This body holds the two air pistons that raise a pipe robot's milling arm. Datum: lift axis and body axis; x across, y rearward, z up, in mm.

- Pistons 19.9 wide, axes x ±17.3, z −15.8; front faces travel from y 65.5 to 46.5.
- Springs 14.5 wide, x ±18.3, z −18.0, forward to y 25.5. Rods 6 wide, x ±18.7, z −18.9, leaving forward.
- Rod heads 6.2 wide, from 3.1 above the rods' axes to 6.1 below, reach back to y 15.4 at rest.
- Glands round the rods, with flanges 14.9 wide on the springs' axes at y 24 to 25.5; each shuts in an O-ring 6 × 1.5 ahead of it, on the rod.
- Rear plugs: 20.5 wide, with a 20.9 rim at y 74.8 to 75.7, held by snap rings 1 thick behind the rim.
- It hangs under a round body of radius 24, cut from below to a 90° vee with flanks at x ±(24 + z), which ends at y 81.5. The vee is whole as far as y 40, and its corner radii reach y 43.1; a lug runs down to z −22 as far as y 42.5. Behind, the vee is cut back to ledges at z −4.1, a keel ±7.2 wide to z −8.5 and a fin ±5.4 wide to z −16.
- That body has M4 threads at x 0, y 53 and 63, and M3 threads at 45° at x ±21.2, y 42.5, z −2.8.
- Air arrives at x ±11, y 70.6; spring rooms vent at y 47.2.
- Arm lobes swing at radius 24.5. Stay within 42 of the body axis.
- 10 bar, wet grit; 150 a year.

Both cylinders go into one block, so a single set-up bores them parallel. It is milled from aluminium 6061-T6 and hard-anodised, bores included, because the pistons and their seals slide in them.

The block is 58 mm wide and ends 27.5 mm below the axis. That leaves 1.7 mm of wall beside and below each 20 mm bore. At the port seals the wall falls to about 1.2 mm; at 10 bar the hoop stress is 1 × 20.6 / (2 × 1.2) = 8.6 MPa.

Each bore steps from 21 through 20.6 to 20 mm by 30° cones, which lead the O-rings in. The air port opens in the 20.6 step, so the piston's ring passes its edge free. The 15 mm spring rooms lie off the cylinders' axes, as the springs do.

The front is hollowed at radius 25.2 to clear the arm by 0.7 mm. A trough takes the whole vee and its lug. Two screws rise from below and two enter at 45° through the flat sides. Recesses round the four ports take face seals.

CAD program (build123d, mm):

```python
"""Piston module."""

from math import radians, sin, sqrt, tan
from typing import NamedTuple
from build123d import *

FREE_LIFT = 60  # degrees that the pistons lift the arm at full stroke
RING_LEAD = 30
COARSE = {2.5: 0.45, 3: 0.5, 4: 0.7, 5: 0.8, 6: 1}
POINT = 140
SEAL_W, SEAL_DEPTH = 2, 1.2  # groove for an O-ring of 1.5 mm cord
CLIP_W = 1.1
CLIP_DEPTH = 0.3
BODY_R = 24
VEE_FLOOR, VEE_END = -16, 81.5  # a 90 degree vee with a flat floor
KEEL_AT, KEEL_R, LEDGE_Z = 40, 3.1, -4.1  # behind KEEL_AT the body's vee is cut back to a keel between the cylinders
KEEL_X = 7.2
KEEL_Z = -8.5
FIN_X = 5.4
KEEL_GAP = 0.1
FIN_FLOOR = VEE_FLOOR - 0.3  # the fin stands clear, so that the screws draw the ledges shut on their O-rings
PORT_X, PORT_Y, VENT_Y, AIR_D, VENT_D = 11, 70.6, 47.2, 2.5, 1.2
FACE_SEAL_D, FACE_SEAL_DEPTH = 5.5, 0.8  # recess for an O-ring 3 x 1
SADDLE_X, SADDLE_TOP, SADDLE_BOTTOM, SADDLE_R, SADDLE_BEVEL = 29, 3.5, -27.5, 5, 3.5
SADDLE_FRONT, SADDLE_KNEE, SADDLE_HEEL, SWING_R, WING_X = 14, -6, 77.5, 25.2, BODY_R + 0.1
SLANT_Y, SLANT_Z, SLANT_SEAT = 42.5, -10.5, 7  # screws at 45 degrees through the flat sides
SADDLE_SCREWS = [(0, 53), (0, 63)]  # from below
TROUGH_FLOOR, TROUGH_Z, TROUGH_R, TROUGH_END = -18, -17.5, 6.1, KEEL_AT + KEEL_R + 0.3  # room for the full vee and its lugs
PISTON_X, PISTON_Z, PISTON_D = 17.3, -15.8, 20
ROD_X, ROD_Z, ROD_D = 18.7, -18.9, 6  # off the pistons' axes, so that rods and springs pass under the slanted screws
SPRING_OFFSET = 2.4  # from a piston's axis toward its rod, where the widest spring clears both the bore and the trough
SPRING_ROOM, SPRING_ROOM_AT, CYLINDER_AT = 15, 24, 46.5
PIN_R = 19
PIN_ANGLE = FREE_LIFT / 2
PIN_D = 5
PIN_Y = PIN_R * sin(radians(PIN_ANGLE))
HOOK_SLOT = PIN_D + 0.1
HOOK_WEB = 3.3
HOOK_L = HOOK_SLOT + 2 * HOOK_WEB
HOOK_ROOM = 14.5
PORT_BORE, PORT_BORE_AT = 20.6, 69.3  # the piston's O-ring passes the air port free
PLUG_SEAT = 74.8
PLUG_END = 75.7
PLUG_D = 21


class Drilling(NamedTuple):
    """A hole from its mouth along a direction. kind: drill, flat (flat bottom), ream, bore, tap or sink."""
    kind: str
    at: tuple
    along: tuple
    d: float
    depth: float
    through: bool = False
    fine: float = 0
    point: float = POINT

    @property
    def pitch(self):
        return self.fine or COARSE[self.d]


def step(point, way, distance):
    return tuple(Vector(point) + Vector(way).normalized() * distance)


def outline(*corners):
    """A closed outline of corners (u, v), or (u, v, size) with a chamfer, or a radius if the size is negative."""
    with BuildSketch() as sketch:
        Polygon(*[c[:2] for c in corners], align=None)
        for u, v, size in (c for c in corners if len(c) > 2):
            corner = sketch.vertices().sort_by_distance((u, v, 0))[0]
            chamfer(corner, size) if size > 0 else fillet(corner, -size)
    face = sketch.face()
    return face if face.normal_at().Z > 0 else -face


def section(*corners):
    """Half the section of a round piece about z, from corners (diameter, z)."""
    return Plane.XZ * outline(*[(c[0] / 2, *c[1:]) for c in corners])


def holes(drillings):
    """What the drillings take away."""
    solids = []
    for h in drillings:
        core = h.d - h.pitch if h.kind == "tap" else h.d
        tip = core / 2 / tan(radians(h.point / 2))
        if h.kind == "sink":
            rows = [(h.d, 0), (h.d - 4, 2), (0, 2)]
        elif h.through or h.kind in ("flat", "bore"):
            rows = [(h.d, 0), (h.d, h.depth), (0, h.depth)]
        elif h.kind == "ream":
            rows = [(h.d, 0), (h.d, h.depth), (h.d - 0.2, h.depth), (h.d - 0.2, h.depth + 0.6), (0, h.depth + 0.6)]
        elif h.kind == "tap":
            rows = [(h.d, 0), (h.d, h.depth), (core, h.depth), (core, h.depth + 2 * h.pitch), (0, h.depth + 2 * h.pitch + tip)]
        else:
            rows = [(h.d, 0), (h.d, h.depth), (0, h.depth + tip)]
        solids.append(Plane(h.at, z_dir=h.along) * Solid.revolve(section((0, 0), *rows), 360, Axis.Z))
    return solids


def ring_lead(at, along, large, small):
    """The cone that leads an O-ring from a wide bore, which ends at that point, into a narrow one."""
    length = (large - small) / 2 / tan(radians(RING_LEAD))
    return Plane(at, z_dir=along) * Solid.revolve(section((0, 0), (large, 0), (small, length), (0, length)), 360, Axis.Z)


def side_plane(x):
    """Sketches on it are drawn in (y, z) and extrude toward +x."""
    return Plane.YZ.offset(x)


def cross_plane(y):
    """Sketches on it are drawn in (x, z) and extrude toward -y."""
    return Plane.XZ.offset(-y)


Y = (0, 1, 0)
Z = (0, 0, 1)
NY = (0, -1, 0)
NZ = (0, 0, -1)
SLANT_WAYS = {s: (-s * sqrt(0.5), 0, sqrt(0.5)) for s in (1, -1)}
SLANT_GRIP = (SADDLE_X - BODY_R - SLANT_Z) * sqrt(0.5)  # from the flat side to the vee
CYLINDERS, RODS = [(s * PISTON_X, PISTON_Z) for s in (1, -1)], [(s * ROD_X, ROD_Z) for s in (1, -1)]
SPRINGS = [step((x, 0, z), (u - x, 0, v - z), SPRING_OFFSET)[::2] for (x, z), (u, v) in zip(CYLINDERS, RODS)]
PORTS = [(s * PORT_X, y, d) for y, d in ((PORT_Y, AIR_D), (VENT_Y, VENT_D)) for s in (1, -1)]
SADDLE_SEAT, WIPER_AT, HOOK_END = SADDLE_BOTTOM + 6.5, SPRING_ROOM_AT - SEAL_W, PIN_Y + HOOK_L / 2
CYLINDER_BORES = [(PISTON_D, CYLINDER_AT), (PORT_BORE, PORT_BORE_AT), (PLUG_D, PLUG_SEAT)]
CYLINDER_LEADS = [(PLUG_SEAT, PLUG_D, PORT_BORE), (PORT_BORE_AT, PORT_BORE, PISTON_D)]
PISTON_MODULE_HOLES = [
    *[Drilling("bore", (x, VEE_END, z), NY, d, VEE_END - floor) for x, z in CYLINDERS for d, floor in CYLINDER_BORES],
    *[Drilling("ream", (x, CYLINDER_AT, z), NY, SPRING_ROOM, CYLINDER_AT - SPRING_ROOM_AT - 0.6) for x, z in SPRINGS],
    *[h for x, z in RODS for h in (
        Drilling("flat", (x, SPRING_ROOM_AT, z), NY, ROD_D + 2 * SEAL_DEPTH + 0.1, SEAL_W),
        Drilling("drill", (x, WIPER_AT, z), NY, ROD_D + 0.3, WIPER_AT - SADDLE_FRONT, True),
        Drilling("flat", (x, SADDLE_FRONT, z), Y, HOOK_ROOM, HOOK_END + 0.4 - SADDLE_FRONT))],
    *[h for s, way in SLANT_WAYS.items() for h in (
        Drilling("flat", step((s * SADDLE_X, SLANT_Y, SLANT_Z), way, -4), way, 6.5, SLANT_SEAT + 4),
        Drilling("drill", step((s * SADDLE_X, SLANT_Y, SLANT_Z), way, SLANT_SEAT), way, 3.4, SLANT_GRIP - SLANT_SEAT, True))],
    *[h for x, y in SADDLE_SCREWS for h in (
        Drilling("flat", (x, y, SADDLE_BOTTOM), Z, 7.4, SADDLE_SEAT - SADDLE_BOTTOM), Drilling("drill", (x, y, SADDLE_SEAT), Z, 4.4, FIN_FLOOR - SADDLE_SEAT, True))],
    *[h for x, y, d in PORTS for h in (
        Drilling("flat", (x, y, LEDGE_Z), NZ, FACE_SEAL_D, FACE_SEAL_DEPTH), Drilling("drill", (x, y, LEDGE_Z), NZ, d, 5.5, True))],
]


def symmetric(*half):
    return outline(*half, *[(-c[0], *c[1:]) for c in half[::-1]])


def saddle_section():
    keel, fin, step_z = KEEL_X + KEEL_GAP, FIN_X + KEEL_GAP, KEEL_Z - KEEL_GAP
    return symmetric((SADDLE_X, SADDLE_BOTTOM, -SADDLE_R), (SADDLE_X, SADDLE_TOP, SADDLE_BEVEL), (WING_X, SADDLE_TOP), (WING_X, WING_X - BODY_R),
                     (BODY_R + LEDGE_Z, LEDGE_Z), (keel, LEDGE_Z), (keel, step_z), (fin, step_z), (fin, FIN_FLOOR))


def trough_section():
    with BuildSketch() as sketch:
        add(symmetric((BODY_R + TROUGH_FLOOR, TROUGH_FLOOR), (BODY_R + LEDGE_Z, LEDGE_Z)))
        with Locations((0, TROUGH_Z)):
            Circle(TROUGH_R)
    return sketch.face()


def saddle_outline():
    with BuildSketch() as sketch:
        add(outline((SADDLE_FRONT, SADDLE_BOTTOM), (SADDLE_HEEL, SADDLE_BOTTOM), (VEE_END, SADDLE_KNEE), (VEE_END, SADDLE_TOP), (SADDLE_FRONT, SADDLE_TOP)))
        Circle(SWING_R, mode=Mode.SUBTRACT)
    return sketch.face()


with BuildPart() as module:
    extrude(cross_plane(VEE_END) * saddle_section(), VEE_END, dir=NY)
    extrude(side_plane(0) * saddle_outline(), SADDLE_X + 1, both=True, mode=Mode.INTERSECT)
    extrude(cross_plane(TROUGH_END) * trough_section(), TROUGH_END, dir=NY, mode=Mode.SUBTRACT)
    add(holes(PISTON_MODULE_HOLES), mode=Mode.SUBTRACT)
    add([ring_lead((x, y, z), NY, large, small) for x, z in CYLINDERS for y, large, small in CYLINDER_LEADS], mode=Mode.SUBTRACT)
    with BuildSketch(cross_plane(PLUG_END)):  # for the snap rings
        with Locations(*CYLINDERS):
            Circle(PLUG_D / 2 + CLIP_DEPTH)
    extrude(amount=-CLIP_W, mode=Mode.SUBTRACT)

result = module.part
```
